Two of these brackets hang a 5.9 kg fuel cell module from a drone's rails. With its clamps open, the module must slide along the rails for balance.

Measure from the point midway between the rail axes.

- The rails are carbon tubes of 12 mm, at y = ±82.5.
- The module's deck lies 40 mm below the rail axes, with M4 threads at y = ±98.
- A cam lever 12 mm wide closes each clamp. It bears on a flat at y = ±88.5 and pulls an M3 screw outwards, 10 mm above the rail axis, by 0.4 mm.
- A battery cage fills the space from 8.5 mm above the axes, out to y = ±73.5. The bracket must slide past it.
- The rails must not be scratched or crushed.
- Landing shock of 3 g puts 43 N on each rail clamp.
- 100 brackets are needed a year.

The two rail bores and the feet must stay in line, so one piece spans both rails. It is milled from 12 mm 6061 plate, since its whole outline can be cut from one side.

Each collar is a ring with a 3 mm slit at the top. Open, its bore is 12.1 mm and slides. Closing it onto a 12 mm rail takes up 0.1 x π = 0.31 mm at the bore and, since the jaws tilt, about 0.4 mm at the screw. That is the lever's whole travel, so a screw set merely without slack would leave no grip. With the lever open, the screw is turned in until the slack is gone and then a fifth of a turn more, which draws the jaws together by 0.1 mm. The bore is then still about 12.08 mm and slides, and the last 0.1 mm of the travel grips. The full 12 mm width spreads the grip, and chamfered bores protect the carbon. The jaws start at y = 74.5, so they pass the battery cage by 1 mm.

The feet are 4 mm thick and reach out to the deck's screws. At 43 N and a lever of 17 mm, a foot sees 730 N mm, or 23 MPa.

Between the legs only slim bars remain, about 3 mm high round two large windows. They are thinned to 6 mm from both sides, because they mainly keep the legs apart.

The model, in CadQuery:

```python
"""Truss."""

import math
import cadquery as cq

CLEAR = {2: 2.4, 3: 3.4, 4: 4.5}  # clearance holes

RAIL_Y = 82.5
RAIL_BORE = 12.1
TRUSS_T = 12
TRUSS_H = 40
TRUSS_FOOT = 4
TRUSS_BOLT_Y = 98
COLLAR_R = 8.5
BAR_T = 6
BAR_Y = 66
JAW_IN, JAW_OUT, JAW_Z, JAW_TOP, JAW_SLIT = 8, 6, 10, 14.5, 3
LEAD_IN = 0.4


def yz():
    """The workplane on the back of the truss."""
    return cq.Workplane("YZ", origin=(-TRUSS_T / 2, 0, 0))


def outline(loop):
    """A polygon; a third number rounds that corner."""
    points = [p[:2] for p in loop]
    sketch = cq.Sketch().polygon(points + points[:1])
    for y, z, *r in loop:
        if r:
            sketch = sketch.reset().vertices(cq.NearestToPointSelector((y, z, 0))).fillet(r[0])
    return sketch.reset()


def plate(loop):
    """An outline, as thick as the truss."""
    return yz().placeSketch(outline(loop)).extrude(TRUSS_T)


def mirrored(half):
    """A loop that is symmetric about the sketch's y axis."""
    return half + [(-p[0], *p[1:]) for p in half[::-1] if p[0]]


low, foot, rails = -TRUSS_H, TRUSS_FOOT - TRUSS_H, [(RAIL_Y, 0), (-RAIL_Y, 0)]
half = [(TRUSS_BOLT_Y + 7, low), (TRUSS_BOLT_Y + 7, foot, 1.5), (81, foot, 4), (79, -22, 12), (RAIL_Y + 3, -3), (RAIL_Y - 4, -3), (73, -14, 3), (0, -23, 100)]
window = plate([(1.5, low + 3, 2.2), (75, low + 3, 3), (73.5, -17, 3), (2.5, -26, 2.2)])
jaws = plate([(RAIL_Y - JAW_IN, 0), (RAIL_Y + JAW_OUT, 0), (RAIL_Y + JAW_OUT, JAW_TOP, 0.5), (RAIL_Y - JAW_IN, JAW_TOP, 1.5)])


def collar_root(edge):
    """Whether the edge is where a leg or a bar runs into a collar."""
    c = edge.Center()
    return abs(math.hypot(abs(c.y) - RAIL_Y, c.z) - COLLAR_R) < 0.01 and c.z < -3


truss = (
    plate(mirrored(half))
    .union(yz().pushPoints(rails).circle(COLLAR_R).extrude(TRUSS_T))
    .edges("|X")
    .filter(collar_root)
    .fillet(2.2)
    .union(jaws)
    .union(jaws.mirror("XZ"))
    .cut(window)
    .cut(window.mirror("XZ"))
    .cut(yz().pushPoints(rails).circle(RAIL_BORE / 2).extrude(TRUSS_T))
)
truss = truss.edges("%CIRCLE").filter(lambda e: abs(e.radius() - RAIL_BORE / 2) < 0.01).chamfer(LEAD_IN)

for side in (1, -1):
    # the bars are slimmer than the legs
    truss = truss.cut(cq.Workplane("XY").box(TRUSS_T, 2 * BAR_Y, 3 * TRUSS_H).translate((side * (BAR_T + TRUSS_T) / 2, 0, 0)))
    truss = truss.cut(cq.Workplane("XY").box(2 * TRUSS_T, JAW_SLIT, 2 * JAW_TOP).translate((0, side * RAIL_Y, JAW_TOP)))
    screw = cq.Workplane("XZ", origin=(0, side * RAIL_Y, JAW_Z))
    truss = truss.cut(screw.circle(CLEAR[3] / 2).extrude(-side * JAW_OUT))
    truss = truss.cut(screw.circle(3 / 2).extrude(side * JAW_IN))

truss = truss.cut(
    cq.Workplane("XY", origin=(0, 0, low))
    .pushPoints([(0, TRUSS_BOLT_Y), (0, -TRUSS_BOLT_Y)])
    .circle(CLEAR[4] / 2)
    .extrude(TRUSS_FOOT)
)

result = truss
```
